An oven's hot chamber carries a steel collar that is pressed toward the painted front of its cabinet. Design the insulating layer that goes between them.

Datum: centre of the chamber's mouth (mm).

- Three identical layers fill the 9 mm between collar and front.
- Chamber outside: 511.5 × 530.5, corner radius 34.8. The collar's weld runs round it and must stay free.
- The front's opening is 519.5 × 538.5. A door gasket presses on the front out to 27.7 from the chamber's outside.
- Two 4 mm pins in the collar, at x = ±280 on the horizontal centre line, locate the layers.
- Nut bars begin 307 above and below the centre.
- Load: up to 30 kN through the gasket, spread round the ring.
- Collar up to 250 °C; as little heat as possible may reach the paint.
- 900 pieces a year.

The layer must be stiff in compression at 250 °C and still conduct poorly. Mica sheet does both, and a flat ring can be routed from it. A die would chip and split rigid sheet 3 mm thick.

Heat flow grows with the contact area, so the ring is only 12 mm wide. Its area is about 25,000 mm², and 30 kN presses on it with 1.2 MPa. It sits 7 mm outside the chamber wall. That clears the weld, and it puts the ring directly behind the part of the front that the gasket pushes on, so the thin front isn't bent.

Three layers of 3 mm fill the space. Two rounded ears, 24 mm wide, reach out to the pins, on which the layers hang while the chamber is fitted. At 250 °C the stainless collar carries each pin 1.1 mm outward, and the layer next to the cooler front grows by only about 0.3 mm there. Round 5 mm holes, with half a millimetre all round, would fall some 0.3 mm short, and the pins would strain the ears, which can crack. The chamber also grows upward from its feet, 354 mm below the pins, and lifts them 1.4 mm past the front. So each ear has a slot along x, 9 mm long and 6 mm high. It leaves the pin at least 1.5 mm to either side, where 0.8 mm is needed, and 2 mm of play in height. Because the layers hang on the pins, the first warm-up lifts them; it goes up to 250 °C and is done without vacuum, while less than 1 kN presses on them. After that the pins rise and fall within the slots, even where a layer stays with the front. The ears end at x = ±292, 7.5 mm beyond the slots.

CAD program (CadQuery, mm):

```python
"""Heat break. A narrow ring, clear of the collar's weld, that backs the door gasket."""

import cadquery as cq

T_WALL = 4.76
ROOM_W = 502
ROOM_H = 521
ROOM_R = 30
BREAK_T = 3
BREAK_GAP = 7
BREAK_W = 12
BREAK_EAR = 24
BREAK_PINS = [(-280, 0), (280, 0)]
BREAK_SLOT = (9, 6)  # along x and high: the hot collar carries its 4 mm pins outward and up


def mouth(grow):
    """The chamber's inside outline, grown all round, as a plate."""
    return (
        cq.Workplane("XY")
        .rect(ROOM_W + 2 * grow, ROOM_H + 2 * grow)
        .extrude(BREAK_T)
        .edges("|Z")
        .fillet(ROOM_R + grow)
    )


def break_outline():
    """The outside of the mica rings, with an ear at each pin, as a plate."""
    pin_span = BREAK_PINS[1][0] - BREAK_PINS[0][0]
    ears = cq.Workplane("XY").slot2D(pin_span + BREAK_EAR, BREAK_EAR).extrude(BREAK_T)
    return mouth(T_WALL + BREAK_GAP + BREAK_W).union(ears)


result = (
    break_outline()
    .cut(mouth(T_WALL + BREAK_GAP))
    .faces(">Z")
    .workplane(origin=(0, 0, 0))
    .pushPoints(BREAK_PINS)
    .slot2D(*BREAK_SLOT)
    .cutThruAll()
)
```
